- Closes the inboard side of a wheel with a motor inside, and carries one of its two bearings. It turns with the wheel, up to 223 rpm, round a fixed axle.
- Datum: the axle's line, z = 0 at the tyre's middle, z positive outboard.
- Bearing 6203 (17 x 40 x 12) from z = -27 to -15. Shaft seal 17 x 30 x 7 from z = -35.
- Rim: bore 126, end face at z = -22, six M4 threads on a 134 circle. A 2 mm O-ring seals in the bore.
- An encoder ring, 60 x 70 x 2, is bonded to the cover with its back at z = -23.
- Room: windings reach z = -17 out to radius 54, the magnet ring z = -13. The tyre's lip leaves 147.6 across. A fixed carrier stands at z = -39.
- Load: 1.8 kN on the tyre in a drop, 0.8 kN of it on this bearing.
- Spray and salt. 1,800 a year.

At 1,800 a year the blank matters: turned from solid, over two thirds of the disc would become chips. So I have it gravity die-cast in A356 and machine only what has to fit.

Bearing seat, seal seat, spigot and O-ring groove are turned in one chucking, which keeps the bearing true to the rim. The load goes round on the outer ring, so that ring needs a press fit: the seat is 39.98 mm. The spigot is 125.94 mm and ends at z = -15, short of the magnets. Its groove, 122.9 across, leaves 1.55 mm for the 2 mm O-ring, a squeeze of about a fifth.

Between boss and spigot the web is 4 to 5 mm thick, with a flat inner face at z = -23 for the encoder ring. The flange is 5 mm thick and 147 across at its widest, so it passes inside the tyre's lip with 0.3 mm to spare all round. The seal's nose ends at z = -35, 4 mm from the carrier. The cover is painted against salt.

The model, in OpenSCAD:

```openscad
// Hub cover.

$fn = 192;
eps = 0.01;

CLEAR = 4.5;  // ISO 273 clearance hole, M4
FLANGE_D = 147;
DRUM_HALF = 22;
ROTOR_D = 126;
BEARING = [17, 40, 12];  // 6203, in N7 seats
BEARING_FIT = 0.02;
SEAT_R = (BEARING[1] - BEARING_FIT) / 2;
BEARING_Z = -27;
SEAL_D = 30;
SEAL_Z = -35;
HUB_PCD = 134;
HUB_SCREWS = 6;
COVER_T = 5;
SPIGOT_Z = -15;
GROOVE_Z = -20.3;
GROOVE_W = 2.65;
GROOVE_D = 122.9;
COVER_WEB = -23;
COVER_FACE = -DRUM_HALF - COVER_T;

function xy(p) = [p[0], p[1]];
function unit(v) = v / norm(v);

// The arc of the given radius that rounds corner p between its neighbours a and b.
function arc(a, p, b, radius, steps = 16) =
    let (
        u = unit(a - p),
        v = unit(b - p),
        half = acos(u * v) / 2,
        centre = p + unit(u + v) * radius / sin(half),
        start = p + u * radius / tan(half) - centre,
        from = atan2(start[1], start[0]),
        sweep = sign(cross(-u, v)) * (180 - 2 * half)
    )
    [for (k = [0 : steps])
        let (angle = from + sweep * k / steps)
        centre + radius * [cos(angle), sin(angle)]];

// A polygon whose corners [x, y] or [x, y, radius] are rounded where they name a radius.
module outline(corners) {
    n = len(corners);
    polygon([
        for (i = [0 : n - 1])
            let (p = corners[i])
            each len(p) == 3
                ? arc(xy(corners[(i + n - 1) % n]), xy(p), xy(corners[(i + 1) % n]), p[2])
                : [p]
    ]);
}

module cover_section() {
    spigot = ROTOR_D / 2 - 0.03;
    seat = SEAT_R;
    seal = SEAL_D / 2;
    boss = BEARING_Z + BEARING[2];

    back = [
        [20, SEAL_Z],
        [22, COVER_FACE - 1, 3],
        [60, COVER_FACE],
        [FLANGE_D / 2 - 0.2, COVER_FACE, 1]
    ];
    front_side = [
        [58, SPIGOT_Z],
        [57.5, COVER_WEB, 2],
        [27, COVER_WEB, 2],
        [26.5, boss]
    ];
    groove = [
        [spigot, GROOVE_Z],
        [GROOVE_D / 2, GROOVE_Z],
        [GROOVE_D / 2, GROOVE_Z + GROOVE_W],
        [spigot, GROOVE_Z + GROOVE_W]
    ];

    outline(concat(
        [[seal, SEAL_Z]],
        back,
        [[FLANGE_D / 2, -DRUM_HALF], [spigot, -DRUM_HALF]],
        groove,
        [[spigot, SPIGOT_Z - 0.6], [spigot - 0.6, SPIGOT_Z]],
        front_side,
        [
            [seat + 0.5, boss],
            [seat, boss - 0.5],
            [seat, BEARING_Z],
            [seal + 0.5, BEARING_Z],
            [seal, BEARING_Z - 0.5]
        ]
    ));
}

module hub_holes() {
    for (k = [0 : HUB_SCREWS - 1])
        rotate([0, 0, 360 * k / HUB_SCREWS])
            translate([HUB_PCD / 2, 0, COVER_FACE - eps])
                cylinder(d = CLEAR, h = COVER_T + 2 * eps);
}

module cover() {
    difference() {
        rotate_extrude() cover_section();
        hub_holes();
    }
}

cover();
```
